Cables run in a channel inside a robot's aluminium arm. For a short stretch next to the elbow the channel is open to the side and must be shut.
- The arm has a pocket around the opening: 109 × 73 mm, 6 mm deep, with 12 mm corners. The arm's face is the datum.
- The channel is 72 mm wide, in the middle of the pocket's long side, and runs across its short side.
- The pocket's long side away from the elbow has no wall: there it opens into the arm's hollow. A 12 mm lid on the arm's face shuts the hollow and laps 6.5 mm over the pocket. The lid comes off before the cover.
- Two M5 threads in the pocket's floor, 90 mm apart on the long centre line.
- A steel stop lug sweeps past, 1 mm above the arm's face and 4 mm clear of the lid's edge. Nothing may stand proud.
- The only load is a cable that leans on it.
- Dusty hall. It comes off when cables are changed.
- Yearly need: 40.

With a lug passing 1 mm above the arm, everything has to stay within the pocket's 6 mm. A 2 mm sheet with button-head M5 screws, 2.75 mm high, comes to 4.75 mm and leaves 1.25 mm below the face.

The sheet only has to hold back cables and dust, so 2 mm of aluminium 5052 is stiff enough across the 72 mm channel. It is laser-cut flat, 108 × 72 mm with 12 mm corners, which gives 0.5 mm of play all round in the pocket. On each side it rests on 18 mm of floor, and the screws sit in the middle of those strips. Two are enough, since the pocket keeps it from turning. Powder coating protects the surface.

The sheet alone wouldn't keep the dust out: between it and the lid above its edge is a slot 4 mm high and about 92 mm wide, which leads into the hollow. A strip of self-adhesive closed-cell foam closes it, 6 mm wide and 5 mm thick, on the sheet's outer face along that edge. The lid covers the strip and presses it to 4 mm. Cut square at 96 mm, it is 2 mm longer than the slot at each end, and so presses against the pocket's rounded corners. Beside the sheet, its play still leaves a crevice of about 1 mm² at each of these corners, against the slot's 368 mm².

CAD program (FreeCAD, mm):

```python
"""Passage cover. Shuts the cable channel next to the elbow. z = 0 is its underside, on the pocket's floor, 6 mm below the arm's face; +z points out of the arm"""

import FreeCAD as App
import Part
from FreeCAD import Vector

CORNER_R = 12
CLEARANCE = {3: 3.4, 4: 4.5, 5: 5.5, 6: 6.6, 8: 9, 10: 11, 12: 13.5, 16: 17.5, 20: 22}  # ISO 273
BLIND_T = 2
PATCH_W = 108
PATCH_L = 72
PATCH_HOLES = [Vector(x, 0, 0) for x in (-(PATCH_W - 18) / 2, (PATCH_W - 18) / 2)]


def block(length, width, height, radius):
    box = Part.makeBox(length, width, height, Vector(-length / 2, -width / 2, 0))
    uprights = [e for e in box.Edges if e.BoundBox.ZLength > height / 2]
    return box.makeFillet(radius, uprights)


def cleared(shape, places, d, grip):
    """Screw holes from the joint face up through the grip."""
    return shape.cut([Part.makeCylinder(CLEARANCE[d] / 2, grip, place) for place in places])


cover = block(PATCH_W, PATCH_L, BLIND_T, CORNER_R)  # a foam strip, 96 x 6 x 5, is stuck on top along the -y edge, away from the elbow
cover = cleared(cover, PATCH_HOLES, 5, BLIND_T)

result = cover
Part.show(result)
```
